Where a robot's cable conduit ends, its leads must be gripped so that no pull reaches their plugs.

- A two-part metal clamp closes round the bundle. Its seat is 34 mm across and 11 mm high, between lips with a 31 mm bore.
- Nine places lie on a 22.5 mm circle, every 40° from 0°: leads of 6, 5, 6, 5, 6, 5 and 6 mm, two 1.7 mm wires side by side, and a 4 mm air tube.
- Three lie on an 8 mm circle: a 4 mm air tube at 180°, a 6 mm air tube at 300° and a 3.6 mm earth wire at 60°.
- The leads arrive with plugs already fitted.
- A 6 mm lead must resist a 60 N pull. Air tubes mustn't be pinched shut.
- Two per robot, 200 a year.

Something soft has to fill the clamp and press on twelve places at once. NBR sheet, 10 mm thick, does this, and a laser cuts the whole outline without a mould.

The disc is 36 mm across, so closing the 34 mm seat squeezes it. Its 10 mm thickness leaves 1 mm in the seat's height for rubber to move into. That takes about half of what is displaced; the rest bulges some 0.6 mm into each lip's bore. The lips keep the disc from pulling through.

Holes for the leads and the earth wire are cut 0.5 mm under size for grip, and the wire pair's, at 3.1 mm, is 0.3 mm under the pair's width; the three air tubes get their full diameter. I estimate 80 N on a 6 mm lead, still to be tested.

Plugs can't pass through such holes, so each is slit 0.2 mm wide out to the rim and opens sideways. The inner three slits run out midway between outer holes.

The part in build123d (millimetres):

```python
"""Grommet."""

import math
from build123d import *

def circle_of(diameter, count, start=0):
    turns = [math.radians(start + 360 * k / count) for k in range(count)]
    return [(diameter / 2 * math.cos(t), diameter / 2 * math.sin(t)) for t in turns]


GROMMET_D, GROMMET_T, GROMMET_SLIT, GROMMET_GRIP = 36, 10, 0.2, 0.5  # squeezed by a sixth of its area, it should hold a 6 mm lead with about 80 N (an estimate, untested)
LANES = circle_of(22.5, 9) + circle_of(8, 3, 180)  # places of the leads in it
LANE_D, AIR_LANES = [6, 5, 6, 5, 6, 5, 6, 3.6, 4, 4, 6, 3.6], (8, 9, 10)


def grommet_outline():
    """Each lane is slit to the rim, so it goes round leads that have their plugs on; the lanes of all but the air tubes are cut small."""
    with BuildSketch() as plan:
        Circle(GROMMET_D / 2)
        for k, (lane, diameter) in enumerate(zip(LANES, LANE_D)):
            with Locations(Pos(*lane) * Rot(0, 0, math.degrees(math.atan2(lane[1], lane[0])))):
                Circle((diameter - GROMMET_GRIP * (k not in AIR_LANES)) / 2, mode=Mode.SUBTRACT)
                Rectangle(GROMMET_D, GROMMET_SLIT, align=(Align.MIN, Align.CENTER), mode=Mode.SUBTRACT)
    return plan.sketch


with BuildPart() as grommet:
    extrude(grommet_outline(), GROMMET_T)

result = grommet.part
```
